Needed: 400,000 a year of the lower half of a quadcopter's folding arm, which is also its landing leg. Datum: pivot axis at the joint with the upper half; x toward the motor, z up, mm.
- Ground: z = −24.9. A 57 g aircraft may fall 1 m onto one foot.
- Motor: at x = 23, 7 across, its lower end at z = −7.9, or −8.4 for the longest. Two 0.8 leads leave that end for the beam. Air must pass.
- Upper half: three loops at 0° and ±90° round the motor, inner face 4.65 out, windows 2.3 wide above z = −2.15; notches 2.1 wide above the joint; a rib 1.1 wide, x = 4 to 12.5, down to z = −1.25; a root hollow 5.5 across.
- Pivot: post 3.4 across; spring 4.8 across pushing up with 4.6 N at z = −0.8. The fixed ear below is at z = −2.85, and the arm must sink 0.45.
- Stops: a radial wall at −70° when open; after 125° anticlockwise, a rib at 230°, 4.0 to 5.1 out.

The leg closes the motor's housing from below, so one moulding serves as foot, lead cover and half of the beam. ABS is stiff enough for the foot and hard enough for the snaps, and a two-plate mould draws it along z.

The cup leaves 16.7 mm for the can, so the longest motor still fits. Below it the leg narrows to a small hollow foot. Three slots let air in, and a channel on the pivot side brings the leads up to the beam.

Three hooks stand 0.25 mm proud of the loops' inner faces. Three teeth, a slot for the rib and a 5.36 mm spigot, 0.2 mm high, in the root hollow take the sideways load off those hooks.

The spring sits in a 5.1 mm well under a 1 mm floor. The underside is at z = −2.4, which leaves the 0.45 mm of sink. A heel at −70° meets the wall when the arm is open. A lug ending at 105° meets the rib after the 125° fold.

The model, in CadQuery:

```python
"""Leg A. Here z = 0 is the ground, 24.9 below the brief's datum; x and y are the brief's."""

from math import cos, radians, sin
import cadquery as cq

ARM = 23  # pivot to rotor
WALL, DRAFT = 1.05, 1
SEAM = 24.9
TRAY_BOTTOM = 20.2
ARM_BOTTOM = 22.5
ROOT_R, BEAM, HEEL_R, HEEL_ANGLE, HEEL_END = 3.8, (7.2, 6.2), 4.9, 70, 8
POST_BORES = (3.52, 3.45)
LUG_ANGLES, LUG_R = (75, 105), 5.1  # the lug that ends the fold
SPRING_D = 4.8
SPRING_L = 3
SPRING_Z, WELL_D, ROOT_FLOOR = TRAY_BOTTOM + 0.9, SPRING_D + 0.3, 1  # its seat in the lower ear, and its well in the root
BEAM_KEY, BEAM_KEY_W, BEAM_KEY_PLAY = (4, 12.5), 1.1, 0.03  # the rib that keys the beam's halves together
LEAD_D = 0.8
MOTOR_D = 7
MOTOR_L = 16
MOTOR_Z = 33
MOTOR_ROOM = 16.7  # such cans are up to 16.5 long
POD_R = 4.6
VENT = 1.2
LEG_VENT_Z = (5.3, 16.5)
LOOP_IN = POD_R + 0.05
LOOP_WINDOW = 2.3
LOOP_Z = (21.7, 25.85)
LOOP_BAR = 1.05
LOOP_ANGLES, BARB = (0, 90, -90), 0.25  # how far a loop springs out over its barb
POD_NOTCH = 2.1
LEG_END, LEG_STEP, CHANNEL_Z, CHANNEL_OUT = 4.3, 2.4, 10.5, 5.55
CATCH_Z = LOOP_Z[0] + LOOP_BAR + 0.05


def polar(r, angle):
    return r * cos(radians(angle)), r * sin(radians(angle))


def level(z, x=0):
    return cq.Workplane("XY", origin=(x, 0, z))


def beyond(a, b, by):
    """A point past b on the line from a."""
    return b[0] + by * (b[0] - a[0]), b[1] + by * (b[1] - a[1])


def drafted(r, bottom, top, z1):
    """The root and the beam sunk from the seam to z1, narrowing on the way.

    Both sides of the plan run outward from the root. The heel and the beam are
    drafted apart, which keeps the inner corner between them sharp.
    """
    *_, heel, end, tip = bottom
    depth = z1 - SEAM
    heel_part = [(0, 0), *bottom[:-2], beyond(heel, end, 1)]
    beam_part = [(0, 0), beyond(tip, end, 0.3), tip, *reversed(top)]
    return (
        level(SEAM).circle(r).extrude(depth, taper=DRAFT)
        .union(level(SEAM).polyline(heel_part).close().extrude(depth, taper=DRAFT))
        .union(level(SEAM).polyline(beam_part).close().extrude(depth, taper=DRAFT))
    )


def tapered(a, b, flare=0):
    """A block between two level rectangles (x0, x1, half width in y, z)."""
    wires = []
    for x0, x1, half, z in (a, b):
        h0, h1 = (half + flare * (x - MOTOR_D / 2) for x in (x0, x1))
        wires.append(cq.Wire.makePolygon([(x0, -h0, z), (x1, -h1, z), (x1, h1, z), (x0, h0, z)], close=True))
    return cq.Solid.makeLoft(wires, True)


def groove(a, b):
    """Like tapered, but its sides open outward like the spokes of a wheel; half is taken at the motor's skin."""
    return tapered(a, b, 0.2)


def turned(points):
    """A body of revolution about z through (r, z)."""
    return cq.Workplane("XZ").polyline(points).close().revolve(360, (0, 0, 0), (0, 1, 0))


def arm():
    bottom = [polar(HEEL_R, -HEEL_ANGLE), (HEEL_END, 0.2 - BEAM[0] / 2), (ARM - 2, -BEAM[1] / 2)]
    top = [(0, BEAM[0] / 2), (ARM - 2, BEAM[1] / 2)]
    return drafted(ROOT_R, bottom, top, ARM_BOTTOM)


def lead_way(end):
    """The hollow of the root and the beam."""
    root, tip = (width / 2 - WALL for width in BEAM)
    bottom = [(0, 0.4 - root), (4, -root - 0.3), (HEEL_END, 0.2 - root), (end, -tip)]
    top = [(0, root - 0.4), (4, root - 0.2), (end, tip)]
    return drafted(ROOT_R - WALL, bottom, top, ARM_BOTTOM + WALL)


def round_pod(shape, angles):
    return cq.Compound.makeCompound([shape.moved(cq.Location((ARM, 0, 0), (0, 0, 1), a)) for a in angles])


def leg_vents(outer):
    """Each slot is the sum of a groove in the outside and a groove in the bore."""
    (z0, z1), r0, r1 = LEG_VENT_Z, 2.8, 3.45
    r = lambda z: r0 + (r1 - r0) * (z - z0) / (z1 - z0)
    if outer:
        return round_pod(groove((r(LEG_END - 0.1), 6, VENT / 2 + 0.08, LEG_END - 0.1), (r1, 6, VENT / 2 - 0.04, z1)), (0, 120, -120))
    return round_pod(groove((1.5, r0, VENT / 2 - 0.08, z0), (1.5, r(z1 + 0.6), VENT / 2 + 0.04, z1 + 0.6)), (0, 120, -120))


def leg_room():
    seat = MOTOR_Z - MOTOR_ROOM
    x = ARM - CHANNEL_OUT + WALL
    return (
        cq.Workplane("XZ", origin=(ARM, 0, 0))
        .moveTo(3.2, seat)
        .lineTo(MOTOR_D / 2 + 0.06, seat)
        .lineTo(MOTOR_D / 2 + 0.13, SEAM)
        .lineTo(0, SEAM)
        .lineTo(0, 1)
        .lineTo(0.75, 1)
        .lineTo(0.8, LEG_STEP + WALL)
        .lineTo(1.3, LEG_STEP + WALL)
        .lineTo(1.35, LEG_VENT_Z[0])
        .lineTo(2.25, LEG_VENT_Z[0])
        .threePointArc((2.85, CHANNEL_Z), (3.2, seat))
        .close()
        .revolve(360, (0, 0, 0), (0, 1, 0))
        .union(lead_way(ARM - 2))
        .union(tapered((x + 0.15, ARM - 2, LEAD_D + 0.1, CHANNEL_Z + 2), (x, ARM - 2, LEAD_D + 0.23, SEAM)))
        .union(leg_vents(False))
    )


def spring_well():
    r, top = WELL_D / 2, SPRING_Z + SPRING_L
    return turned([(0, ARM_BOTTOM), (r + 0.2, ARM_BOTTOM), (r + 0.02, ARM_BOTTOM + 0.3), (r, top), (0, top)])


def make_leg_a():
    """Lower half of the beam, with the leg."""
    knee = (POD_R - 0.075, MOTOR_Z - MOTOR_L)
    leg = (
        cq.Workplane("XZ", origin=(ARM, 0, 0))
        .moveTo(*knee)
        .lineTo(POD_R, SEAM)
        .lineTo(0, SEAM)
        .lineTo(0, 0)
        .lineTo(1.45, 0)
        .lineTo(1.75, 0.3)
        .lineTo(1.8, LEG_STEP)
        .lineTo(2.25, LEG_STEP)
        .lineTo(2.35, LEG_END)
        .lineTo(3.1, LEG_END)
        .threePointArc((3.85, CHANNEL_Z), knee)
        .close()
        .revolve(360, (0, 0, 0), (0, 1, 0))
    )
    a0, a1 = LUG_ANGLES
    lug = (
        level(SEAM)
        .moveTo(*polar(ROOT_R - 0.5, a0))
        .lineTo(*polar(LUG_R, a0))
        .threePointArc(polar(LUG_R, (a0 + a1) / 2), polar(LUG_R, a1))
        .lineTo(*polar(ROOT_R - 0.5, a1))
        .close()
        .extrude(ARM_BOTTOM - SEAM, taper=DRAFT)
    )
    leg = leg.union(arm()).union(lug)
    x = ARM - CHANNEL_OUT  # the channel for the leads
    leg = leg.union(tapered((x + 0.15, ARM - 2, 1.9, CHANNEL_Z + 1.3), (x, ARM - 2, 2.05, ARM_BOTTOM + 0.5)))
    leg = leg.union(tapered((x + 1.8, ARM - 2, 1.3, CHANNEL_Z - 0.2), (x + 0.15, ARM - 2, 1.9, CHANNEL_Z + 1.3)))
    leg = leg.union(round_pod(tapered((4, LOOP_IN + BARB, LOOP_WINDOW / 2 - 0.15, CATCH_Z), (4, POD_R - 0.1, LOOP_WINDOW / 2 - 0.2, SEAM - 0.2)), LOOP_ANGLES))  # barbs
    leg = leg.cut(leg_room()).cut(leg_vents(True))

    # a tooth for each of the pod's notches
    half = POD_NOTCH / 2 - 0.05
    cross = (
        level(SEAM, ARM)
        .polyline([(-half, -6), (half, -6), (half, -half), (6, -half), (6, half), (half, half), (half, 6), (-half, 6)])
        .close()
        .extrude(LOOP_Z[1] - SEAM)
    )
    teeth = (
        level(SEAM, ARM)
        .circle(POD_R - 0.01)
        .circle(MOTOR_D / 2 + 0.13)
        .extrude(LOOP_Z[1] - SEAM)
        .intersect(cross)
        .faces(">Z")
        .edges("%LINE")
        .chamfer(0.2)
    )
    leg = leg.union(teeth)

    # the root is filled to just past the near end of the arm's key, and a cross wall seats the far end
    floor = ARM_BOTTOM + WALL / 2
    width, height = BEAM[0] - WALL, SEAM - floor
    leg = (
        leg.union(level(floor).circle(ROOT_R - WALL / 2).extrude(height))
        .union(level(floor).box(BEAM_KEY[0] + WALL, width, height, centered=(False, True, False)))
        .union(level(floor, BEAM_KEY[1]).box(2 * WALL, width, height, centered=(True, True, False)))
    )
    key = level(ARM_BOTTOM + WALL, sum(BEAM_KEY) / 2).box(
        BEAM_KEY[1] - BEAM_KEY[0] + 2 * BEAM_KEY_PLAY, BEAM_KEY_W + 4 * BEAM_KEY_PLAY, 2, centered=(True, True, False)
    )
    leg = leg.cut(key)

    top, spigot = SPRING_Z + SPRING_L + ROOT_FLOOR, ROOT_R - WALL - 0.07  # the spigot centres the upper half
    return (
        leg.union(turned([(0, SEAM), (spigot, SEAM), (spigot - 0.05, top), (0, top)]))
        .cut(spring_well())
        .cut(level(top).circle(POST_BORES[0] / 2).extrude(-2))
    )


result = make_leg_a()
```
